Users of a lab spectrophotometer take out its cuvette carousel to rinse it. One nut holds it down, and has to come off without tools, often with wet fingers.

- Stud: M6 × 1, upright. Its thread begins 1 mm above the seat and its tip is 8.5 above it.
- Seat: the top of an acetal boss, 14 across with a bore of 10.1. Only this boss may carry the clamping force.
- Round the boss stands a collar, 23 inside and 27 outside, with its top level with the seat. The other hand holds the carousel by it.
- The cuvettes' tops are also level with the seat, and the nearest corner is 34 from the axis. Fingers must not knock them.
- Torque to loosen: about 0.3 N m, by finger and thumb.
- It gets splashed with samples and wiped with 70% ethanol.

One per instrument, 2,000 a year.

Finger torque sets the diameter. At a rim 26 mm across, 0.3 N m takes 300/13 = 23 N, or about 12 N each from finger and thumb. A nut half as wide would take twice that. The rim is knurled for wet hands, though drawn plain.

Below the rim is a foot, 22 across and 3 high. It is narrower than the collar's inside, so the nut presses on the boss alone. It also lifts the rim 3 above the collar and the cuvettes' tops, so fingers turn it without touching either. The rim stays within the collar's 27.

The nut is 13 high. It engages nearly 7 of thread, and the stud's tip ends 4.5 below its top, where nobody meets it. The thread runs right through, so rinsing water drains out.

It is turned from stainless 303 bar, which machines freely and stands water and ethanol. Seat, knurl and thread are cut in one chucking, which keeps the seat square to the thread.

The part in OpenSCAD (millimetres):

```openscad
// Thumb nut.

$fn = 96;

bore_d = 6;
nut_profile = [[21, 0], [22, 0.5], [22, 3], [25, 3], [26, 3.5], [26, 12], [24, 13]];  // [diameter, z]; the rim is knurled, and drawn plain

module turned(profile) {
    rotate_extrude()
        polygon([for (p = profile) [p[0] / 2, p[1]]]);
}

turned(concat(
    [[bore_d, 0]],
    nut_profile,
    [[bore_d, nut_profile[len(nut_profile) - 1][1]]]
));
```
